Each driven wheel of a small robot rides up and down on two upright posts, and this is the post; 800 a year. It stands between a 6 mm base plate and a 4 mm deck whose facing sides are 160 mm apart. Both plates have an 8 H7 hole on its axis and must be pulled tight against it from outside.

A linear ball bush for a 12 mm shaft runs on it. Above the bush a coil spring pushes up against a loose cap, bored 12.2 mm. The cap's top must be held 155 mm above the base plate, even while the deck is off.

If the whole loaded robot lands on one wheel, its two posts share 650 N, acting 46 mm to the side of them. The stop then passes 325 N up through the cap.

Balls run straight on the post, so it has to be hard and ground. I take 12 h6 linear shaft, saw it and turn only the ends, which costs far less than hardening and grinding a part of our own.

Each end has a 7.97 mm spigot, 3.5 mm long. It centres the post in its 8 H7 hole but ends short of even the 4 mm deck, so the screw pulls the plate onto the shoulder. The shoulders are 160 mm apart and set the distance between the plates. Both ends are tapped M5, 17 mm deep.

A groove 9 mm in diameter, from 154.95 to 156.1 mm above the lower shoulder, takes an E-clip that holds the cap. The 325 N on its 49 mm² ring is 7 MPa.

In bending, each post sees at most 650 × 46 / 2 = 15 N m. On a 12 mm shaft that is 88 MPa, far below what hardened steel bears.

CAD program (CadQuery, mm):

```python
"""Guide post."""

import cadquery as cq

WALL = 2.5  # formed and moulded covers
SKIRT_Z = 22
TRIM_Z = 196
SKIRT_GAP = 1.5
PLATE_Z = SKIRT_Z + WALL + SKIRT_GAP
PLATE_T = 6
FLOOR_Z = PLATE_Z + PLATE_T
DECK_T = 4
DECK_Z = TRIM_Z - DECK_T
GUIDE_D = 12
GUIDE_L = DECK_Z - FLOOR_Z
SPIGOT_D = 8
SPIGOT_PLAY = 0.03
SPIGOT_L = 3.5
SPIGOT_THREAD = 17
SPIGOT_DRILL = 21
E_CLIP_Z = DECK_Z - 5
E_CLIP_GROOVE = 9
E_CLIP_T = 1.1


def turned(points):
    """Revolves (radius, z) points about Z."""
    return cq.Workplane("XZ").polyline(points).close().revolve(360, (0, 0, 0), (0, 1, 0))


shaft, spigot, groove = GUIDE_D / 2, (SPIGOT_D - SPIGOT_PLAY) / 2, E_CLIP_Z + E_CLIP_T - FLOOR_Z
foot = [(0, -SPIGOT_L), (spigot - 0.4, -SPIGOT_L), (spigot, 0.4 - SPIGOT_L), (spigot, 0), (shaft - 0.4, 0), (shaft, 0.4)]
notch = [(shaft, groove - E_CLIP_T - 0.05), (E_CLIP_GROOVE / 2, groove - E_CLIP_T - 0.05), (E_CLIP_GROOVE / 2, groove), (shaft, groove)]
post = turned(foot + notch + [(r, GUIDE_L - z) for r, z in foot[::-1]])
for end, way in ((-SPIGOT_L, 1), (GUIDE_L + SPIGOT_L, -1)):
    plane = cq.Workplane("XY", origin=(0, 0, end))
    post = post.cut(plane.circle(5 / 2).extrude(way * SPIGOT_THREAD))
    post = post.cut(plane.circle(4.2 / 2).extrude(way * SPIGOT_DRILL))

result = post
```
